A 60 kg vertical-landing drone stands on three feet. The rear foot is behind the bulkhead that carries it, so its leg must run down and aft.

Datum: the point on the blocks' vertical axis where the leg turns aft.

- Two bolted blocks, 20 mm high, centred 31 and 131 above the datum. They can be bored for a round section of up to 20 mm.
- Ground contact: 177 aft and 349 below.
- A fairing encloses the leg below the body. The room in it for a straight leg leans 22° aft. It is 32 mm thick at the top and 25 at the foot, and the leg must support it to within 50 mm of the ground.
- Load on the foot: up to 150 N at rest, 450 N in a hard landing.
- The leg must spring back after landing.
- Salt spray.
- 30 a year.

At rest 150 N acts 177 mm behind the blocks: 26.5 N m, or 80 N m in a hard landing. The fairing allows only a slim section, so strength has to come from the material.

A 19.05 × 1 mm tube of 42CrMo4 has a modulus of 243 mm³. It sees 110 MPa at rest and about 330 in a hard landing. Tempered to a yield of 1,050 MPa, it springs back with a wide margin for sideways knocks. It is bent soft, then hardened and tempered, because the hard tube would not take the bend.

The upper leg is 141 mm long and ends level with the top block. One bend of 60 mm radius turns it 22° aft, starting about 12 mm above the datum, so both blocks hold straight tube. The lower leg is 340 mm long and stops about 30 mm above the ground. Paint keeps the salt off the outside. It does not protect the 17 mm bore, which is drawn open at both ends: that must be coated with cavity wax and plugged at both ends before the leg is fitted, or the 1 mm wall will rust from within.

CAD program (CadQuery, mm):

```python
"""Leg tube."""

import math

import cadquery as cq

LEG_TUBE_D, LEG_TUBE_WALL, LEG_TUBE_R = 19.05, 1, 60  # a spring of tempered steel: 110 MPa at rest, yield at 1050
LEG_TUBE_UP, LEG_TUBE_DOWN, LEG_TUBE_RAKE = 141, 340, 22


def way(length):
    rake = math.radians(LEG_TUBE_RAKE)
    return length * math.sin(rake), -length * math.cos(rake)


bend = LEG_TUBE_R * math.tan(math.radians(LEG_TUBE_RAKE / 2))  # from the kink to each end of the arc

path = (
    cq.Workplane("YZ")
    .moveTo(0, LEG_TUBE_UP)
    .lineTo(0, bend)
    .tangentArcPoint(way(bend), relative=False)
    .lineTo(*way(LEG_TUBE_DOWN))
)

leg = (
    cq.Workplane("XY", origin=(0, 0, LEG_TUBE_UP))
    .circle(LEG_TUBE_D / 2)
    .circle(LEG_TUBE_D / 2 - LEG_TUBE_WALL)
    .sweep(path)
)

result = leg
```
